- Pushes and pulls the displacer of a small hot-air engine through a guide that is also the air seal.
- Datum: wrist pin axis, distances along the rod.
- Guide: brass, 4 mm bore, 22.5 mm long. The rod enters it from the displacer's side, wrist end first, and runs dry.
- Displacer plug: aluminium, 3 mm bore, 5 mm thick, near face 44 mm from the datum. It must stay fast and square.
- The displacer's far end overhangs the guide by 47 mm and may droop 0.2 mm at most.
- Wrist pin: 2 × 8 mm dowel, slid in by hand, kept in by collars outside the rod.
- Connecting rod: 1 mm thick, end radius 2.2 mm. It swings 7° each way, and 4° sideways for removal.
- Force 2 N, up to 1,500 rpm; warm air at one end.
- 10,000 pieces each year.

Because the wrist end must pass through the guide, nothing on it may exceed the 4 mm bore. The joint is therefore a slot cut into the rod itself.

The rod is stainless 303, turned, milled and ground to 3.96 mm. With 0.04 mm play over 22.5 mm of guide, the displacer's end droops about 0.10 mm. Stainless runs dry against the guide and won't rust.

The slot is 1.5 mm wide and goes 3.5 mm past the pin, which leaves the connecting rod its swing both ways. Two cheeks of 1.2 mm remain. At the pin hole about 1.9 mm² is left, so 2 N gives about 1 MPa. The hole is 2.03 mm, because a pressed pin would squeeze the cheeks shut.

At the other end a 3.02 mm spigot, 5 mm long, presses into the plug up to a shoulder, which sets length and squareness. A plain spigot can't be trusted to stay fast: aluminium grows more than stainless, so 150 K of warming takes about 0.003 mm off the 0.02 mm interference (3 mm × 6.3 × 10⁻⁶ × 150), and the tolerances of bore and spigot can take most of the rest. So the 2 mm next to the shoulder carry a straight knurl, 3.2 mm over its crests. These bite 0.1 mm deep into the plug's bore, far more than warming and tolerances take, and hold; the 3 mm that enter first stay plain and seal.

The part in CadQuery (millimetres):

```python
"""Displacer rod. Wrist pin at the origin, along y."""

import cadquery as cq

PRESS = 0.02  # interference of pins and spigots up to 3 mm
PLUG_L = 4
PLUG_RIM = 1
ROD_D, ROD_L, ROD_PLAY = 4, 44, 0.04  # ROD_L runs from the wrist pin to the shoulder
ROD_TIP = 3
ROD_SPIGOT = 3
KNURL_L, KNURL_D = 2, 3.2  # next to the shoulder, over the crests; the rest of the spigot is plain and seals
KNURL_GROOVES, KNURL_DEPTH = 20, 0.2  # a pitch of 0.5
PIN_D = 2  # ISO 8734 hardened pins
WRIST_HOLE = PIN_D + 0.03
SLOT_W = 1.5
SLOT_PAST = 3.5  # the slot's depth past the pin

rod = (
    cq.Workplane("XY", origin=(0, 0, -ROD_L))
    .circle((ROD_D - ROD_PLAY) / 2)
    .extrude(ROD_L + ROD_TIP)
    .faces(">Z").edges().chamfer(0.2)
    .faces("<Z").workplane()
    .circle((ROD_SPIGOT + PRESS) / 2)
    .extrude(PLUG_RIM + PLUG_L)
    .faces("<Z").edges().chamfer(0.2)
)

slot = (
    cq.Workplane("XY", origin=(0, 0, -SLOT_PAST))
    .box(2 * ROD_D, SLOT_W, ROD_L, centered=(True, True, False))
)
wrist_hole = cq.Workplane("XZ").circle(WRIST_HOLE / 2).extrude(ROD_D, both=True)

# straight knurl that holds the spigot in the warm plug
knurl = (
    cq.Workplane("XY", origin=(0, 0, -ROD_L - KNURL_L))
    .circle(KNURL_D / 2)
    .extrude(KNURL_L)
)
grooves = (
    cq.Workplane("XY", origin=(0, 0, -ROD_L - KNURL_L))
    .polarArray(KNURL_D / 2, 0, 360, KNURL_GROOVES)
    .polygon(4, 2 * KNURL_DEPTH)
    .extrude(KNURL_L)
)

result = rod.union(knurl).cut(grooves).cut(slot).cut(wrist_hole)
```
